- Closes a window in the side of a round cast housing, behind which a coupling 80 mm in diameter turns at 2,930 rpm.
- Housing: 72 mm outside radius. The window is 84 mm along the axis and 50 mm high.
- Datum: the window's centre. Free barrel from -99 to +64 mm along the axis.
- Two M5 threads in the barrel at the datum's axial position, 54° above and 54° below the window's centre.
- Comes off with a hand tool for work on the coupling, and must be seen at once if it is missing.
- Indoor plant, 5 to 40 °C, occasional splashes.
- 800 a year.

Fingers must not reach the coupling, so the guard overlaps the window widely. It is a curved sheet 126 mm long, 21 mm past the window at each end and just inside the barrel's free length. Round the barrel it covers 62° to each side, which takes in the screws at 54°.

I laser cut it from 1.5 mm DC01 and roll it to a 72 mm inside radius, so that it lies on the casting without brackets. Powder coating in orange protects it and makes a missing guard obvious.

The two holes are 6.6 mm for M5 screws. The extra play takes up the error of the rolled radius, which shifts the holes round the barrel. The corners are rounded to 5 mm, since people handle it.

The part in build123d (millimetres):

```python
"""Guard."""

import math
from functools import cache
from build123d import *

ADAPTER_R = 72
GUARD_L = 126
GUARD_T = 1.5
GUARD_ANGLE = 62
GUARD_CORNER = 5
GUARD_SCREW_ANGLE = 54
GUARD_HOLE = 6.6


def polar(radius, angle):
    return radius * math.cos(math.radians(angle)), radius * math.sin(math.radians(angle))


def facing(point, way):
    """A place whose z axis points out of a face."""
    return Location(Plane(origin=point, z_dir=way))


GUARD_WAYS = [Vector(0, a * polar(1, GUARD_SCREW_ANGLE)[0], b * polar(1, GUARD_SCREW_ANGLE)[1]) for a in (-1, 1) for b in (1, -1)]


@cache
def make_guard():
    """Rolled about x, on the -y side."""
    outer = ADAPTER_R + GUARD_T
    with BuildPart() as guard:
        with BuildSketch(Plane.XY.rotated((180 - GUARD_ANGLE, 0, 0))):
            with Locations((0, ADAPTER_R + GUARD_T / 2)):
                Rectangle(GUARD_L, GUARD_T)
        revolve(axis=Axis.X, revolution_arc=2 * GUARD_ANGLE)
        fillet(guard.edges().group_by(SortBy.LENGTH)[0], GUARD_CORNER)
        with Locations(*[facing(way * outer, way) for way in GUARD_WAYS[:2]]):
            Cylinder(GUARD_HOLE / 2, 4 * GUARD_T, mode=Mode.SUBTRACT)
    return guard.part


result = make_guard()
```
